- Job: turns the spline nut that rotates a robot's tool shaft, at up to 433 rpm with constant reversing.
- Datum: the nut's upper end face, z up.
- Nut: outside 36 h6 below the face; six M3 threads on a 30 mm circle, 7 mm deep. A 16 mm shaft slides through.
- Belt: GT3, 3 mm pitch, 15 mm wide, 97 teeth, with its middle at z = 5. It comes from a flanged 22-tooth pinion 70.9 mm away, which must turn 3.27 times as fast. The belt is laid on from above.
- Room: screw heads below reach z = −4.3, and another pulley starts at z = 14.
- Load: 9 N m peak.
- Dry indoor air; 3,000 a year.

The ratio asks for 22 × 3.27 = 72 teeth. Aluminium keeps the wheel's inertia at a third of steel's, which matters when it reverses all day. Round-groove pulley bar is sold with its teeth made, so the shop only turns and drills.

The wheel is 16 mm high, from z = −3 to 13, half a millimetre more than the belt on each side, and clears its neighbours by 1 mm or more. A recess 36 mm wide and 3 deep fits over the nut's end and centres it. A 17 mm hole passes the shaft.

Six M3 screws carry the torque by friction: 9 / 0.015 = 600 N, so with a friction of 0.12 they need 830 N each, an easy load. Their heads are sunk 6 mm, with 7 mm of metal under them.

The pinion's flanges guide the belt, so this wheel has none. Its upper teeth are chamfered 0.8 mm where the belt goes on.

CAD program (CadQuery, mm):

```python
"""Roll pulley, drawn upside down: z = 0 is its upper face, at the brief's z = 13, and z grows downward to the recess for the nut."""

import math
import cadquery as cq

FORE_Z = 220
QUILL_TIP_Z = 144.5
CLEAR = {3: 3.4, 4: 4.5, 6: 6.6, 8: 9}
LEAD_IN = 0.4  # chamfer on bores and spigots


def polar(r, angle):
    return r * math.cos(math.radians(angle)), r * math.sin(math.radians(angle))


QUILL_FREE = 30
COLLAR_H = 10
OVER_UP = 6.5
RAISED_TIP = QUILL_TIP_Z - FORE_Z
SPLINE_NUT_Z, SPLINE_NUT_L, SPLINE_NUT_D = RAISED_TIP + QUILL_FREE + COLLAR_H + OVER_UP, 50, 36
SPLINE_FACE = SPLINE_NUT_Z + SPLINE_NUT_L
SPLINE_NUT_BOLTS_D = 30
BELT_PITCH = 3
BELT_LAND = 0.38
TOOTH_H, TOOTH_R, GROOVE_PLAY, TIP_R = 1.14, 0.85, 0.02, 0.25
BELT_LEAD = 0.8  # chamfer on the end of a pulley over which its belt goes on


def pitch_r(teeth):
    return teeth * BELT_PITCH / (2 * math.pi)


ROLL_PULLEY_Z = (18, 34)
PULLEY_WAY_D = 17


def profile(*points):
    """A half section (radius, height), revolved about z."""
    return cq.Workplane("XZ").polyline(points).close().revolve(360, (0, 0, 0), (0, 1, 0))


def toothed(teeth):
    """The section of GT3 pulley bar, with a groove on +x: round grooves between rounded tips."""
    tip = pitch_r(teeth) - BELT_LAND
    root, groove, corner = tip - TOOTH_H + TOOTH_R, TOOTH_R + GROOVE_PLAY, tip - TIP_R
    half = math.degrees(math.acos((root ** 2 + corner ** 2 - (groove + TIP_R) ** 2) / (2 * root * corner)))
    wheel = cq.Workplane("XY").moveTo(*polar(tip, half - 360 / teeth))
    for way in (360 * k / teeth for k in range(teeth)):
        centre = cq.Vector(*polar(root, way))
        flanks = [centre + (cq.Vector(*polar(corner, way + side * half)) - centre).normalized() * groove for side in (-1, 1)]
        wheel = (
            wheel.threePointArc(polar(tip, way - 180 / teeth), polar(tip, way - half))
            .tangentArcPoint(flanks[0], relative=False)
            .threePointArc(polar(root - groove, way), flanks[1])
            .tangentArcPoint(polar(tip, way + half), relative=False)
        )
    return wheel.close()


def belt_lead(teeth):
    """The ring that chamfers the teeth at the upper face of a pulley."""
    tip = pitch_r(teeth) - BELT_LAND
    return profile((tip - BELT_LEAD, 0), (tip + BELT_LEAD, 0), (tip + BELT_LEAD, 2 * BELT_LEAD))


ROLL_PULLEY_H = ROLL_PULLEY_Z[1] - ROLL_PULLEY_Z[0]
ROLL_PULLEY_WEB = ROLL_PULLEY_Z[1] - SPLINE_FACE
teeth = 72
high = ROLL_PULLEY_H
nut_r = SPLINE_NUT_D / 2

# A seat for the nut, with its lead-in at the mouth
nut_seat = profile(
    (0, high),
    (nut_r + LEAD_IN, high),
    (nut_r, high - LEAD_IN),
    (nut_r, ROLL_PULLEY_WEB),
    (0, ROLL_PULLEY_WEB),
)

pulley = (
    toothed(teeth)
    .extrude(high)
    .cut(belt_lead(teeth))
    .faces(">Z").workplane(origin=(0, 0, 0))
    .hole(PULLEY_WAY_D)
    .cut(nut_seat)
)

# screws into the nut
pulley = (
    pulley.faces("<Z").workplane(origin=(0, 0, 0))
    .polarArray(SPLINE_NUT_BOLTS_D / 2, 0, 360, 6)
    .cboreHole(CLEAR[3], 6, ROLL_PULLEY_WEB - 7)
)

result = pulley
```
